A patrol robot's camera head turns left and right on this shaft. All heights are from the platform under the head. Two 6804 bearings (20 × 32 × 7) sit with their upper faces at 0 and −20 mm; a belt pulley with a 20 mm bore drives the shaft between −31 and −47 mm, with up to 2.1 N m. The head's yoke rests at +49 mm, with an 18 mm centre hole and four 4.5 mm holes on a 31 mm circle. A rain cowl with a 23.4 mm bore is bonded on from 5.6 to 43 mm, and a stop finger with a 23.2 mm bore just below it. A slip ring, 12.4 mm in diameter and 32 mm long, must sit inside from the bottom up, and its wires leave at the top. The head weighs about 3.5 kg and tips the shaft with up to 3 N m. The yearly number is 100.

The slip ring fixes the inside and the bearings the outside: a 12.5 mm bore in a 20 mm journal leaves 3.75 mm of wall. That is plenty. At 3 N m the tube sees about 5 MPa, and the bearings, 20 mm apart, carry 150 N each. So 6061 will do, and it keeps weight off the top of the robot.

It is turned. The journal is 19.99 mm, so the inner rings slide on by hand and no fitting force passes through the balls. A 23 mm shoulder at platform level rests on the upper inner ring, and a circlip groove right under the lower bearing holds the shaft down. The same 23 mm diameter runs up through stop finger and cowl.

On top is a flange, 39 mm across and 6 mm thick, with four M4 threads for the yoke. A 17.8 mm spigot, 3 mm high, centres it. The bore's ends are chamfered for the wires.

The model, in build123d:

```python
"""Pan spindle."""

import math
from build123d import *

X = Vector(1, 0, 0)
Z = Vector(0, 0, 1)
BEARING_6804 = (20, 23.8, 32, 7)
BEARING_6902 = (15, 19.2, 28, 7)
BEARING_FIT = 0.01  # outer rings are pressed into N6 seats; inner rings slide on g6 journals, so no fitting force passes the balls
JOURNAL_R, SEAT_R, END_JOURNAL_R, END_SEAT_R = (d / 2 for bore, _, outside, _ in (BEARING_6804, BEARING_6902) for d in (bore - BEARING_FIT, outside - BEARING_FIT))
CIRCLIP_GROOVE = 19
CIRCLIP_SLOT = 1.3
FLANGE_T = 6
PAN_HOUSING_L = 27
YOKE_Z = 49
YOKE_SCREW_R = 15.5
SPINDLE_BORE = 12.5
SPINDLE_FOOT = -47
SPINDLE_PROFILE = [(SPINDLE_BORE / 2, SPINDLE_FOOT, 1), (JOURNAL_R, SPINDLE_FOOT, 0.5), (JOURNAL_R, 0), (11.5, 0), (11.5, YOKE_Z - FLANGE_T), (19.5, YOKE_Z - FLANGE_T, 0.5), (19.5, YOKE_Z, 0.5),
                   (8.9, YOKE_Z), (8.9, YOKE_Z + 3, 0.5), (SPINDLE_BORE / 2, YOKE_Z + 3, 1)]


def ring_of(radius, count, z=0, start=45):
    """Places evenly spaced round the z axis."""
    return [X.rotate(Axis.Z, start + 360 * k / count) * radius + Z * z for k in range(count)]


def spot(frame, point):
    """A point of a frame, in the frame's parent."""
    return (frame * Pos(Vector(point))).position


def heading(frame, way):
    """A direction of a frame, in the frame's parent."""
    return spot(frame, way) - frame.position


def rounded(points, radii):
    """A flat outline through points in space, with a radius at each corner."""
    edges, ends = [], []
    for k, (p, radius) in enumerate(zip(points, radii)):
        back, on = (points[k - 1] - p).normalized(), (points[(k + 1) % len(points)] - p).normalized()
        half = math.radians(back.get_angle(on)) / 2
        ends.append((p + back * (radius / math.tan(half)), p + on * (radius / math.tan(half))))
        if radius:
            edges.append(Edge.make_three_point_arc(ends[k][0], p + (back + on).normalized() * (radius / math.sin(half) - radius), ends[k][1]))
        edges.append(k)
    lines = {k: (ends[k][1], ends[(k + 1) % len(ends)][0]) for k in range(len(ends))}
    return Wire([Edge.make_line(*lines[e]) if isinstance(e, int) else e for e in edges if not isinstance(e, int) or (lines[e][0] - lines[e][1]).length > 1e-5])


def outline(points, plane=Plane.XY):
    """A sketch from (u, v) or (u, v, corner radius)."""
    return Face(rounded([plane.from_local_coords(p[:2]) for p in points], [p[2] if len(p) > 2 else 0 for p in points]))


def chamfered(profile):
    """The corners of a turned profile of (r, z) or (r, z, chamfer)."""
    points = []
    for k, p in enumerate(profile):
        for q in (profile[k - 1], profile[(k + 1) % len(profile)]) if len(p) > 2 else ():
            share = p[2] / math.dist(p[:2], q[:2])
            points.append((p[0] + (q[0] - p[0]) * share, p[1] + (q[1] - p[1]) * share))
        points += [p] * (len(p) == 2)
    return points


def half_section(profile):
    """The sketch that is revolved about z."""
    return outline(chamfered(profile), Plane.XZ)


def rod(d, start, way, length):
    return Solid.make_cylinder(d / 2, length, Plane(Vector(start), z_dir=way))


def annulus(bore, outside, z0, z1):
    return Solid.revolve(half_section([(bore / 2, z0), (outside / 2, z0), (outside / 2, z1), (bore / 2, z1)]), 360, Axis.Z)


def holes(d, depth, mouths, way, frame=Location()):
    """Plain holes in the piece being built."""
    add([rod(d, spot(frame, p), heading(frame, way), depth) for p in mouths], mode=Mode.SUBTRACT)


SPINDLE_GROOVE = -PAN_HOUSING_L - CIRCLIP_SLOT

with BuildPart() as spindle:
    revolve(half_section(SPINDLE_PROFILE), Axis.Z)
    add(annulus(CIRCLIP_GROOVE, 22, SPINDLE_GROOVE, SPINDLE_GROOVE + CIRCLIP_SLOT), mode=Mode.SUBTRACT)
    holes(4, FLANGE_T, ring_of(YOKE_SCREW_R, 4, YOKE_Z), -Z)

result = spindle.part
```
